This plate is the foot of a gantry leg. It joins the welded leg to two rail blocks and carries the travel drive.

Datum: the rail's centre line, midway between the blocks.
- Blocks: 170 × 120 mm, at ±640 mm along the rail, each with four M12 threads on 80 × 100 mm. Up to 35 kN each.
- Leg: a box 1,100 mm long and 300 mm wide, welded on top, centred.
- Gearhead: upright, 240 mm toward the inside, pilot 110 mm, flange 166 mm, four M8 screws on a 150 mm circle. Its pinion pushes with up to 6.2 kN, and its mesh must be adjustable.
- Buffers: 25 mm buttons, centred 10 mm above the blocks' top faces; they must be met 740 mm from the datum, before the blocks touch anything. About 15 kN.
- Reference switch: M18 × 1, 500 mm along and 182 mm inside.

Left and right legs should share the part. Ten a year.

Welding the leg on will warp any plate, so the accurate faces come last. The outline is cut from 25.4 mm S355, the leg is welded, and then the block seats and the gearhead seat are milled 2 mm deep. One side of each block seat is a datum edge that sets the block square.

The plate is 1,480 mm long, so its ends stand 15 mm past the blocks and strike the buffers first. It is 375 mm wide, and widens to 510 mm only around the gearhead. Between leg and block, 35 kN × 90 mm over the 300 mm that the leg holds, 23.4 mm thick where it is milled, gives about 115 MPa, a third of the steel's yield strength of 345 MPa.

The block screws stand beyond the leg's ends, where a key reaches them. The gearhead's hole is 112 mm for the 110 mm pilot, so the gearhead can be shifted to set the backlash. A switch thread on both sides of the middle lets one plate serve either leg.

The model, in CadQuery:

```python
"""Sole plate. x runs along the rail and -y points inside; z = 0 is the underside as cut, 2 mm below the blocks' top faces."""

import cadquery as cq

MILLED, CUTTER_R = 2, 9.525  # how deep the seats in plate are milled, and the cutter that rounds their corners
EDGE_BREAK = 0.3  # of the cut edges of plates and trays that a hand or a cable meets
CLEARANCE = {3: 3.4, 4: 4.5, 5: 5.5, 6: 6.6, 8: 9, 10: 11, 12: 13.5, 16: 17.5, 20: 22}
THICK_PLATE = 25.4


def corners(width, height):
    return [(x * width / 2, y * height / 2) for x, y in ((1, 1), (-1, 1), (-1, -1), (1, -1))]


def row(pitch, count, y=0.0):
    return [((k - (count - 1) / 2) * pitch, y) for k in range(count)]


def spread(points, *centres):
    """The pattern of points about each centre."""
    return [(x + cx, y + cy) for cx, cy in centres for x, y in points]


GEARHEAD_PILOT = 110
BLOCK_LENGTH = 170
BLOCK_WIDTH = 120
BLOCK_SCREWS = corners(80, 100)
HOME_M = 18
X_BLOCKS, X_DRIVE = 640, -240  # the blocks and the pinion from a leg's middle
SOLE_OUT, SOLE_EDGE, SOLE_IN = 170, -205, -340
X_HOME = (500, -182)
STRIKER = BLOCK_LENGTH / 2 + 15  # the plate reaches past its blocks, and meets the buffers first
GEARHEAD_HOLE = GEARHEAD_PILOT + 2  # room to set the pinion's backlash
SOLE_HALF = X_BLOCKS + STRIKER

plate = (
    cq.Workplane("XY")
    .polyline([
        (SOLE_HALF, SOLE_OUT), (-SOLE_HALF, SOLE_OUT), (-SOLE_HALF, SOLE_EDGE), (-245, SOLE_EDGE),
        (-110, SOLE_IN), (110, SOLE_IN), (245, SOLE_EDGE), (SOLE_HALF, SOLE_EDGE),
    ])
    .close()
    .extrude(THICK_PLATE)
)
plate = plate.edges("|Z").filter(lambda e: abs(e.Center().x) > 300).fillet(20)
plate = plate.edges("|Z").filter(lambda e: abs(e.Center().x) < 300).fillet(60)
plate = plate.faces("|Z").edges().chamfer(EDGE_BREAK)

# In the plate's underside; the side at -y is each block's datum.
block_seats = (
    cq.Workplane("XY")
    .pushPoints(row(2 * X_BLOCKS, 2, 5))
    .rect(BLOCK_LENGTH + 50, BLOCK_WIDTH + 10)
    .extrude(MILLED)
    .edges("|Z")
    .fillet(CUTTER_R)
)

result = (
    plate.cut(block_seats)
    .faces(">Z")
    .workplane(origin=(0, 0, THICK_PLATE))
    .pushPoints(spread(BLOCK_SCREWS, *row(2 * X_BLOCKS, 2)))
    .hole(CLEARANCE[12])
    .pushPoints(row(2 * X_HOME[0], 2, X_HOME[1]))
    .hole(HOME_M)
    .pushPoints([(0, X_DRIVE)])
    .cboreHole(GEARHEAD_HOLE, 170, MILLED)
    .pushPoints(spread([(75, 0), (0, 75), (-75, 0), (0, -75)], (0, X_DRIVE)))
    .hole(8)
)
```
